- Closes the electrical cabinet of a firefighting robot against spray and dust.
- Datum: the middle of the cabinet's opening, sizes in mm.
- The opening is 328 × 408. Round it runs a flat rim, 376 × 456 outside.
- The rim has eight M5 threads: at (±180, ±220), (0, ±220) and (±180, 0).
- A foam gasket as wide as the rim is glued to the lid. It is 3 thick and is squeezed to 2.
- The lid is taken off through the robot's rear hatch with a hand tool.
- The cabinet itself is 2 mm sheet.
- Engine vibration and damp cooling air. 40 a year.

The rim already gives a flat, stiff seat, so the lid needs no folds. It is one flat sheet of DC01, laser-cut to the rim's outline of 376 × 456 mm with 8 mm corners.

The gasket pushes back between the screws, which are up to 220 mm apart. I therefore use 3 mm sheet rather than the cabinet's 2 mm: stiffness grows with the cube of thickness, so it bends 3.4 times less. Whether the squeeze is even enough between screws is for a spray test.

Eight 5.5 mm holes give the M5 screws a little play, so the lid drops on without prying. Powder coat protects both faces; the gasket is glued on afterwards.

The model, in build123d:

```python
"""Cabinet lid. z = 0 is the face that carries the gasket, 2 mm out from the cabinet's rim; +z points out of the cabinet."""

import math
from build123d import *

CUT = Mode.SUBTRACT
CLEAR = {3: 3.4, 4: 4.5, 5: 5.5, 6: 6.6, 8: 9, 10: 11, 12: 13.5, 16: 17.5}


def sin(a):
    return math.sin(math.radians(a))


def cos(a):
    return math.cos(math.radians(a))


def oblong(x0, x1, y0, y1, r=0):
    return [(x0, y0, r), (x1, y0, r), (x1, y1, r), (x0, y1, r)]


def outline(corners):
    """A face from corners (x, y) or (x, y, radius)."""
    spots, runs, edges = [Vector(c[0], c[1]) for c in corners], [], []
    for k, (c, p) in enumerate(zip(corners, spots)):
        r = c[2] if len(c) > 2 else 0
        back, on = (spots[k - 1] - p).normalized(), (spots[(k + 1) % len(spots)] - p).normalized()
        half = back.get_angle(on) / 2
        reach = r * cos(half) / sin(half)
        runs.append((p + back * reach, p + (back + on).normalized() * (r / sin(half) - r), p + on * reach) if r else (p,))
    for run, following in zip(runs, runs[1:] + runs[:1]):
        if len(run) == 3:
            edges.append(Edge.make_three_point_arc(*run))
        if (following[0] - run[-1]).length > 1e-6:
            edges.append(Edge.make_line(run[-1], following[0]))
    return Face(Wire(edges))


def prism(corners, z0, z1, plane=Plane.XY, mode=Mode.ADD):
    """Extrudes an outline from z0 to z1 of a plane."""
    with BuildSketch(plane.offset(z0)) as sketch:
        add(outline(corners))
    extrude(sketch.sketch, amount=z1 - z0, dir=plane.z_dir, mode=mode)


def discs(centres, d, z0, z1, plane=Plane.XY, mode=Mode.ADD):
    with BuildSketch(plane.offset(z0)) as sketch:
        with Locations(*centres):
            Circle(d / 2)
    extrude(sketch.sketch, amount=z1 - z0, dir=plane.z_dir, mode=mode)


def holes(centres, d, z0, z1, plane=Plane.XY):
    discs(centres, d, z0, z1, plane, CUT)


SKIN = 3
LID_OUTLINE = oblong(-188, 188, -228, 228, 8)
LID_SCREWS = [(u, v) for u in (-180, 0, 180) for v in (-220, 0, 220) if u or v]

with BuildPart() as p:
    prism(LID_OUTLINE, 0, SKIN)
    holes(LID_SCREWS, CLEAR[5], 0, SKIN)

result = p.part
```
